Half of a two-stage 40 mm fan's frame, this piece carries the outlet motor and guides its air, at up to 60 °C, and any plastic in it must be V-0; 100,000 are needed a year. Measured from the joint face, the motor seats at 14 mm with an 8 mm bearing tube (0.5 mm flat on top, circlip bearing at 7.5 mm) reaching back to 6 mm, its 36.8 mm wheel turns at 13,000 rpm out to 30 mm, the other motor's tube pokes 1.5 mm in, and spacers bear on the mouth at 33 mm. M3 screws on a 32 mm square clamp it with 330 N at three corners; the fourth screw carries a 4 mm clip, fitted from the side 8 mm from the joint, which must stop at 14.2 mm. The other half brings a 1.6 × 1.5 mm peg, 11 mm beside and 18 mm above the axis, and at each screw a 3 mm wide hook that catches outward at 5.7 mm, with its tip at 6.9 mm; four 0.8 mm leads leave below, 10.5 mm beside the axis. Seen from the mouth, peg and leads lie to the left, and the clip's screw is the upper right one.

I mould it in PBT-GF30 V0, with four slides for the pockets between barrel and corner ribs. The bore tapers by 0.6°, from 38 mm at the mouth to 37.3 mm at the joint, and leaves the wheel 0.4 to 0.55 mm all round.

The motor sits on a 23.4 mm drum, hollow toward the joint, so the other motor's tube end and the leads have room. A boss with three stays takes the tube over 6.5 mm, with 0.1 mm of play for epoxy; the circlip behind the boss backs up the bond, and the tube's flat sets the motor's angle. Three struts hold the drum; one is 5 mm wide and hides the lead slot.

Each hook snaps behind a ledge 5.5 mm from the joint, with 0.2 mm of play. The windows behind the ledges let the slides form them, and one also admits the clip. That corner's hole narrows from 3.6 mm at the mouth to 3.2 mm, then opens to 4.5 mm at 14.2 mm, which makes the clip's stop.

CAD program (FreeCAD, mm):

```python
"""Outlet housing. The joint face lies on z = 0, and y points up as fitted."""

from math import atan2, copysign, degrees, radians, sqrt, tan

import FreeCAD as App
import Part
from FreeCAD import Vector

M3_CLOSE = 3.2
FAN, FAN_R, FAN_HOLES, FAN_HOLE_D = 40, 4, 32, 3.4
OUTLET_L = 33
BORE_D, BARREL_D, RIB_W, DRAFT = 38, 42, 7, 0.6
SLOPE = tan(radians(DRAFT))
FLANGE, CATCH_FLANGE, NOTCH_L = 2, 4.2, 4.3
HOOK_W = 3
LEDGE_T = 0.9
LEDGE_TOP = 5.5
HOOK_T = 0.85
HOOK_PLAY = 0.1
HOOK_WAY = FAN_HOLE_D / 2 + HOOK_T + HOOK_PLAY
WALL, DRUM_D, VANES, VANE_T = 1.2, 23.4, 3, 1.4  # motor drum and fixed vanes
OUTLET_DECK = 13
BOSS_D = 11.6
BOSS_H = 1
SEAT_L = 6.5
STAY_T = 1
KEY_AT, KEY_D, KEY_L, KEY_PLAY = (11, 18), 1.6, 1.5, 0.2  # a peg in the seam lets the stages meet one way only
VANE_OFFSET, LEAD_SLOT = 7.5, 2.6  # the lead slot opens on the underside
LEAD_Y = 10.5
LEAD_WAY_W = 5
LEAD_WAY_H = 1.9
LEAD_TURN = 2.5
CLIP_ROOM_D, CLIP_ROOM_L = 4.5, 14.2
CORNER, CORNER_R = FAN_HOLES / 2, FAN_HOLES / sqrt(2)
THUMB, TIES = (-CORNER, CORNER), [(CORNER, CORNER), (CORNER, -CORNER), (-CORNER, -CORNER)]  # the long screws; their x, like the peg's, is mirrored where the holes are cut
TUBE_D = 8
TUBE_FLAT = 0.5
TUBE_PLAY = 0.1
LEAD_IN = 0.3
ORIGIN, AXIS = Vector(0, 0, 0), Vector(0, 0, 1)


def diagonals(length, width, height, z=0):
    """Boxes at the corner holes, each with its x pointing outward."""
    box = Part.makeBox(length, width, height, Vector(CORNER_R, -width / 2, z))
    return [box.rotated(ORIGIN, AXIS, angle) for angle in (45, 135, 225, 315)]


def drafted(width, depth, height):
    """A block that narrows away from z = 0; it hangs down if height is negative."""
    x, y, h = width / 2, depth / 2, abs(height)
    inset = h * SLOPE
    block = Part.makeWedge(-x, 0, -y, -y + inset, -x + inset, x, h, y, y - inset, x - inset)
    return block.rotated(ORIGIN, Vector(1, 0, 0), copysign(90, height))


def tube(d):
    """The section of a motor's bearing tube, whose flat keeps it from turning."""
    y = TUBE_FLAT - d / 2
    x = sqrt((d / 2) ** 2 - y**2)
    arc = Part.Arc(Vector(x, y, 0), Vector(0, d / 2, 0), Vector(-x, y, 0)).toShape()
    flat = Part.makeLine(Vector(-x, y, 0), Vector(x, y, 0))
    return Part.Face(Part.Wire([arc, flat]))


def arc_edge(center, radius, start, end):
    """An arc in a level plane, counterclockwise between two angles in degrees."""
    return Part.ArcOfCircle(Part.Circle(center, AXIS, radius), radians(start), radians(end)).toShape()


def cone_face(r1, r2, height, base, start, end):
    """The side of an upright cone between two angles in degrees."""
    cone = Part.makeCone(r1, r2, height, base, AXIS, end - start).rotated(base, AXIS, start)
    return [f for f in cone.Faces if isinstance(f.Surface, Part.Cone)][0]


def drum_hollow(height, side):
    """The drafted room in the drum, with the lead slot; the draft rounds the corners where they meet."""
    r = DRUM_D / 2 - WALL
    inset = height * SLOPE
    left = side * VANE_OFFSET - LEAD_SLOT / 2
    right = side * VANE_OFFSET + LEAD_SLOT / 2
    end = -FAN / 2 - 1
    rise = Vector(0, 0, height)

    # bottom outline of the slot, and the same at the top
    b1 = Vector(left, -sqrt(r**2 - left**2), 0)
    b2 = Vector(left, end, 0)
    b3 = Vector(right, end, 0)
    b4 = Vector(right, -sqrt(r**2 - right**2), 0)
    t1 = b1 + Vector(inset, 0, height)
    t2 = b2 + Vector(inset, inset, height)
    t3 = b3 + Vector(-inset, inset, height)
    t4 = b4 + Vector(-inset, 0, height)
    a1 = degrees(atan2(b1.y, b1.x))
    a4 = degrees(atan2(b4.y, b4.x))

    bottom = [
        arc_edge(ORIGIN, r, a4, a1 + 360),
        Part.makeLine(b1, b2),
        Part.makeLine(b2, b3),
        Part.makeLine(b3, b4),
    ]
    top = [
        arc_edge(rise, r - inset, a4, a1 + 360),
        arc_edge(b1 + rise, inset, 0, a1 + 180),
        Part.makeLine(t1, t2),
        Part.makeLine(t2, t3),
        Part.makeLine(t3, t4),
        arc_edge(b4 + rise, inset, a4 + 180, 180),
    ]

    faces = [Part.Face(Part.Wire(edges)) for edges in (bottom, top)]
    for corners in ([b1, b2, t2, t1, b1], [b2, b3, t3, t2, b2], [b3, b4, t4, t3, b3]):
        faces.append(Part.Face(Part.makePolygon(corners)))
    faces.append(cone_face(r, r - inset, height, ORIGIN, a4, a1 + 360))
    faces.append(cone_face(0, inset, height, b1, 0, a1 + 180))
    faces.append(cone_face(0, inset, height, b4, a4 + 180, 180))
    return Part.Solid(Part.Shell(faces))


def housing(length, seam_flange, deck, side, lead_way):
    """One stage's frame, from the seam (z = 0) to its mouth. side: where the leads leave, along x; lead_way: their channel's length."""
    frame = Part.makeBox(FAN, FAN, length, Vector(-FAN / 2, -FAN / 2, 0))
    frame = frame.makeFillet(FAN_R, [e for e in frame.Edges if e.BoundBox.ZLength > length / 2])

    # pockets between barrel and corner ribs
    pocket_l = length - seam_flange - FLANGE
    pockets = Part.makeBox(FAN + 4, FAN + 4, pocket_l, Vector(-FAN / 2 - 2, -FAN / 2 - 2, seam_flange))
    pockets = pockets.cut(Part.makeCylinder(BARREL_D / 2, pocket_l, Vector(0, 0, seam_flange)))
    rib = Part.makeBox(2 * FAN, RIB_W, pocket_l, Vector(-FAN, -RIB_W / 2, seam_flange))
    for angle in (45, 135):
        pockets = pockets.cut(rib.rotated(ORIGIN, AXIS, angle))
    frame = frame.cut(pockets)
    frame = frame.cut(Part.makeCone(BORE_D / 2 - length * SLOPE, BORE_D / 2, length))

    for width, count in ((VANE_T, VANES), (LEAD_SLOT + 2 * WALL, 1)):  # the wide vane carries the leads
        reach = sqrt((BORE_D / 2 + 0.1) ** 2 - (VANE_OFFSET - width / 2) ** 2)
        vane = drafted(width, reach, deck).translated(Vector(side * VANE_OFFSET, -reach / 2, 0))
        for i in range(count):
            frame = frame.fuse(vane.rotated(ORIGIN, AXIS, i * 360 / count))

    # motor drum
    frame = frame.fuse(Part.makeCone(DRUM_D / 2, DRUM_D / 2 - deck * SLOPE, deck)).removeSplitter()

    # its hollow, and the lead slot
    frame = frame.cut(drum_hollow(deck - WALL, side))

    frame = frame.fuse(Part.makeCylinder(BOSS_D / 2, SEAT_L, Vector(0, 0, deck + BOSS_H - SEAT_L)))

    # stays from boss to drum
    stay_l = (DRUM_D - WALL) / 2
    stay_h = BOSS_H + 2 * WALL - SEAT_L
    frame = frame.fuse(drafted(STAY_T, 2 * stay_l, stay_h).translated(Vector(0, 0, deck - WALL)))
    frame = frame.fuse(
        drafted(stay_l, STAY_T, stay_h).translated(Vector(-side * stay_l / 2, 0, deck - WALL))
    )

    # the flat turns the motor's leads to their hole
    seat = (
        tube(TUBE_D + TUBE_PLAY)
        .extrude(Vector(0, 0, deck + BOSS_H))
        .rotated(ORIGIN, AXIS, 90 - 90 * side)
    )
    top, around = deck + BOSS_H, TUBE_D / 2 + 0.5
    frame = frame.cut(seat).removeSplitter()
    rim = App.BoundBox(-around, -around, top - 0.1, around, around, top + 0.1)
    frame = frame.makeChamfer(LEAD_IN, [e for e in frame.Edges if rim.isInside(e.BoundBox)])

    frame = frame.cut(Part.makeCylinder(LEAD_SLOT / 2, length, Vector(side * VANE_OFFSET, 0, 0)))
    return frame.cut(
        Part.makeBox(
            LEAD_WAY_W,
            2 * LEAD_WAY_H,
            lead_way,
            Vector(side * LEAD_Y - LEAD_WAY_W / 2, -FAN / 2 - LEAD_WAY_H, 0),
        )
    )


outlet = housing(OUTLET_L, CATCH_FLANGE, OUTLET_DECK, -1, LEAD_TURN)

for y, z in TIES:  # narrowest where the spacers bear
    outlet = outlet.cut(
        Part.makeCone(FAN_HOLE_D / 2 + OUTLET_L * SLOPE, FAN_HOLE_D / 2, OUTLET_L, Vector(-y, z, 0))
    )

# windows in which the hooks catch
for window in diagonals(RIB_W, RIB_W + 2, NOTCH_L, CATCH_FLANGE):
    outlet = outlet.cut(window)

# ways for the hooks, and the ledges behind which they snap
for ledge in diagonals(HOOK_WAY + LEDGE_T, HOOK_W, LEDGE_TOP):
    outlet = outlet.fuse(ledge)
for way in diagonals(HOOK_WAY, HOOK_W + 0.6, LEDGE_TOP):
    outlet = outlet.cut(way)

# the thumbscrew's hole; its clip's room opens toward the seam
thumb_hole = Part.makeCone(
    M3_CLOSE / 2,
    M3_CLOSE / 2 + (OUTLET_L - CLIP_ROOM_L) * SLOPE,
    OUTLET_L - CLIP_ROOM_L,
    Vector(-THUMB[0], THUMB[1], CLIP_ROOM_L),
)
clip_room = Part.makeCone(
    CLIP_ROOM_D / 2 + CLIP_ROOM_L * SLOPE,
    CLIP_ROOM_D / 2,
    CLIP_ROOM_L,
    Vector(-THUMB[0], THUMB[1], 0),
)
outlet = outlet.cut(thumb_hole).cut(clip_room)

outlet = outlet.cut(
    Part.makeCylinder((KEY_D + KEY_PLAY) / 2, KEY_L + KEY_PLAY, Vector(-KEY_AT[0], KEY_AT[1], 0))
)

result = outlet.removeSplitter()
Part.show(result)
```
